- Carries and drives one paddle wheel of a field robot. Mud and water splash its outer end.
- Datum: its inboard end; distances in mm outboard.
- 0 to 22: coupling with a bore of 10.05, and a 3 x 3 x 16 key centred at 11.
- 24 to 32 and 56 to 64: ball bearings, bore 12, width 8.
- 66.5 to 73.5: rubber shaft seal for a 12 shaft.
- 77 to 107.5: a loose guard sleeve with a bore of 12.1.
- 108 to 147: hub with a 12 H8 bore, and a 5 cross pin at 126.
- The wheel's plane is at 153.
- Loads: 270 N across the axle at the wheel; torque 9 N m lasting and 15 N m peak, both ways; 27 rpm.
- Yearly need: 400.

Bending is worst at the outer bearing: 270 N x 93 mm = 25 N m, which gives 148 MPa in a 12 mm shaft. Peak torque adds 44 MPa of shear. Strength is easily had; grit under the seal's lip is the harder demand. So the axle is 420 stainless, turned, hardened to 45 HRC and ground where it fits or runs.

A 15 mm collar between the bearings sets their spacing, and each bearing is pressed on from its own end. The seats are 12.01 mm for a press fit. The seal's track is 11.9 mm, lower than the seat, so the outer bearing slides over it without scratching it.

The inboard stub is 9.98 mm, with the keyseat milled before hardening. The outboard end is 11.96 mm, so the hub slides on by hand. The cross hole is drilled while the steel is soft. Overall length is 147 mm, which ends the axle flush with the hub's bore.

The model, in CadQuery:

```python
"""Axle. z runs outboard, and the inboard end, from which the brief measures, lies at z = 21."""

import cadquery as cq

TRACK = 756
SPAN = 300  # from the robot's middle to the outer end of the bearings' housing
DRIVE_X = 204
HOUSING_L = SPAN - DRIVE_X
SHAFT_D = 10
KEY_B = 3
KEY_L = 16
KEY_T1 = 1.8
KEYS_Z = (10.5, 32)
BEARING_W = 8
BEARINGS_Z = (45, 77)
AXLE_START, AXLE_SHOULDER, AXLE_COLLAR_D = 21, 43, 15
AXLE_STUB_D, AXLE_SEAT_D, AXLE_END_D = 9.98, 12.01, 11.96  # f7 in the coupling, m5 under the bearings, e7 in the hub
AXLE_TRACK_D = 11.9  # the seal's track (h11) lies lower than all that the outer bearing slides over
HUB_X = 333
HUB_D = 29.9
PIN_Z = 18
PIN_D = 5
SPOKE_DEPTH = 12
HUB_SEAT = TRACK / 2 - SPOKE_DEPTH / 2 - HUB_X
AXLE_END = HUB_X + HUB_SEAT - DRIVE_X


def turned(outline):
    """A half section (r, z), revolved about z."""
    return cq.Workplane("XZ").polyline(outline).close().revolve(360, (0, 0), (0, 1))


SHOULDER_Z = BEARINGS_Z[1] + BEARING_W


def keyseat(z):
    """The seat of a parallel key in a shaft along z, on its +x side."""
    return (
        cq.Workplane("YZ")
        .workplane(offset=SHAFT_D / 2 - KEY_T1)
        .center(0, z)
        .slot2D(KEY_L, KEY_B, 90)
        .extrude(KEY_B)
    )


def axle_outline():
    """(r, z) from the coupling's end to the hub's."""
    stub, seat, collar, track, end = AXLE_STUB_D / 2, AXLE_SEAT_D / 2, AXLE_COLLAR_D / 2, AXLE_TRACK_D / 2, AXLE_END_D / 2
    return [(stub - 0.5, AXLE_START), (stub, AXLE_START + 0.5), (stub, AXLE_SHOULDER), (seat - 0.4, AXLE_SHOULDER), (seat, AXLE_SHOULDER + 1),
            (seat, BEARINGS_Z[0] + BEARING_W), (collar, BEARINGS_Z[0] + BEARING_W), (collar, BEARINGS_Z[1]), (seat, BEARINGS_Z[1]),
            (seat, SHOULDER_Z), (track, SHOULDER_Z + 1), (track, HOUSING_L), (end, HOUSING_L + 1), (end, AXLE_END - 2.5), (end - 0.9, AXLE_END)]


pin_hole = (
    cq.Workplane("YZ")
    .center(0, HUB_X - DRIVE_X + PIN_Z)
    .circle(PIN_D / 2)
    .extrude(HUB_D / 2, both=True)
)

axle = (
    turned([(0, AXLE_START), *axle_outline(), (0, AXLE_END)])
    .cut(keyseat(KEYS_Z[1]))
    .cut(pin_hole)
)

result = axle
```
